A bracket with suction cups is held on a 40 mm aluminium tube by two of these parts, and a fitter slackens them to slide or turn it. The bracket's upper face is 24 mm above the tube's axis. It and the seat under it have 5.5 mm holes 22.5 mm either side of the axis, and stainless lock nuts 6.2 mm high close on top. A knock of 200 N at a cup, 50 mm below the axis, tries to turn the bracket by 10 N m, shared by the pair. The workpiece passes 35 mm below the axis. The tool works in a dusty weld cell; make sixteen for the year.

A bent rod grips the tube over half its round and needs no machined lower half. Sixteen are bent on a simple former from 5 mm 304 rod, which won't rust onto its nuts in the cell. Stainless nuts can gall on it, though, so the threads get anti-seize paste before the nuts go on.

The inner radius is the tube's own 20 mm, so the legs stand 22.5 mm from the axis and drop into the holes. They rise 32 mm. The nut's top is at 30.2 mm, which leaves 1.8 mm showing, with a 0.5 mm chamfer to start the nut. The top 15 mm are threaded M5.

A new M5 lock nut may need 0.5 N m or more just to turn on the thread, so the fitter reads that torque while the nut runs down and tightens 1.1 N m beyond it. With paste on the threads the nut factor is about 0.15, so each leg then pulls 1.1 / (0.15 × 0.005) = 1.47 kN, or 103 MPa in the thread. At a friction of 0.15 one bolt then resists 2 × 2,930 × 0.15 × 0.020 = 18 N m against its share of 5. The bend reaches 25 mm below the axis, 10 mm clear of the workpiece.

The model, in CadQuery:

```python
"""U-bolt."""

import cadquery as cq

TUBE_D = 40  # drawn precision tube, h9
U_BOLT_D = 5
U_BOLT_LEG = 32
U_BOLT_TIP = 0.5
U_BOLT_R = (TUBE_D + U_BOLT_D) / 2

path = (
    cq.Workplane("YZ")
    .moveTo(-U_BOLT_R, U_BOLT_LEG)
    .lineTo(-U_BOLT_R, 0)
    .threePointArc((0, -U_BOLT_R), (U_BOLT_R, 0))
    .lineTo(U_BOLT_R, U_BOLT_LEG)
)

bolt = (
    cq.Workplane("XY", origin=(0, -U_BOLT_R, U_BOLT_LEG))
    .circle(U_BOLT_D / 2)
    .sweep(path)
    .faces(">Z")
    .edges()
    .chamfer(U_BOLT_TIP)
)

result = bolt
```
